- An ionizer bar hangs level under a ceiling, held at both ends by this part. Its nozzles must keep pointing straight down.
- Datum: the middle of the bar's end face, at the level of its underside.
- Bar: 560 mm long, 28 mm wide, 42 mm high, 0.75 kg. Each end face has two M4 threads 8 mm deep, on its middle line at 12 and 30 mm up.
- Ceiling: 2 mm sheet, its underside at 98 mm. It can be tapped M4 wherever the part needs it, and is reached only from below.
- Filtered air falls past at 0.3 to 0.5 m/s onto open wafers, so the part should block little of it and shed nothing.
- Load: half the bar, 3.7 N. Nothing moves.
- 40 a year, at 20 to 25 °C.

The load is only 3.7 N, so the shape follows from reach and airflow. An angle folded once from 1.5 mm stainless 304 joins the bar's end to the ceiling. It needs no paint that could flake over wafers, and laser and brake suit 40 a year.

The upright is 98 mm high and 30 mm wide. Seen from above it covers a strip only 1.5 mm thick, so the falling air passes. Two 4.5 mm holes, one above the other, take the bar's end screws; a single screw would let the bar roll and its nozzles tilt.

The upper leg is 26 mm long and points away from the bar. Its two screws are then reached straight from below. Turned inward, they would be above the bar, with 56 mm of headroom.

Across the two upper holes, where 21 mm of width is left, the stress is about 3.7 N x 16 mm / (21 x 1.5² / 6) = 7.5 MPa, far below what the steel bears.

The part in OpenSCAD (millimetres):

```openscad
// Ionizer hanger.

$fn = 96;

CEILING_Z = 1590;
SHEET = 1.5;
CLEAR_4 = 4.5;
IONIZER_Z = 1492;
IONIZER_SCREWS = [for (y = [12, 30]) [0, y]];
HANGER_SCREWS = [for (y = [-9.5, 9.5]) [16, y]];
WIDTH = 30;
REACH = 26;
eps = 0.01;

module holes(d, z0, z1, at) {
    for (p = at)
        translate([p[0], p[1], z0 - eps])
            cylinder(d = d, h = z1 - z0 + 2 * eps);
}

function arc(centre, r, from, to, steps = 24) =
    [for (i = [0 : steps])
        let (a = from + (to - from) * i / steps)
            centre + r * [cos(a), sin(a)]];

// Sheet below and behind a corner, bent to an inside radius of one thickness.
module folded(reach, height, t, width) {
    centre = [2 * t, height - 2 * t];
    rotate([90, 0, 0])
        linear_extrude(width, center = true)
            polygon(concat(
                [[reach, height]],
                arc(centre, 2 * t, 90, 180),
                [[0, 0], [t, 0]],
                arc(centre, t, 180, 90),
                [[reach, height - t]]
            ));
}

top = CEILING_Z - IONIZER_Z;

difference() {
    folded(REACH, top, SHEET, WIDTH);
    rotate([90, 0, 90])
        holes(CLEAR_4, 0, SHEET, IONIZER_SCREWS);
    holes(CLEAR_4, top - SHEET, top, HANGER_SCREWS);
}
```
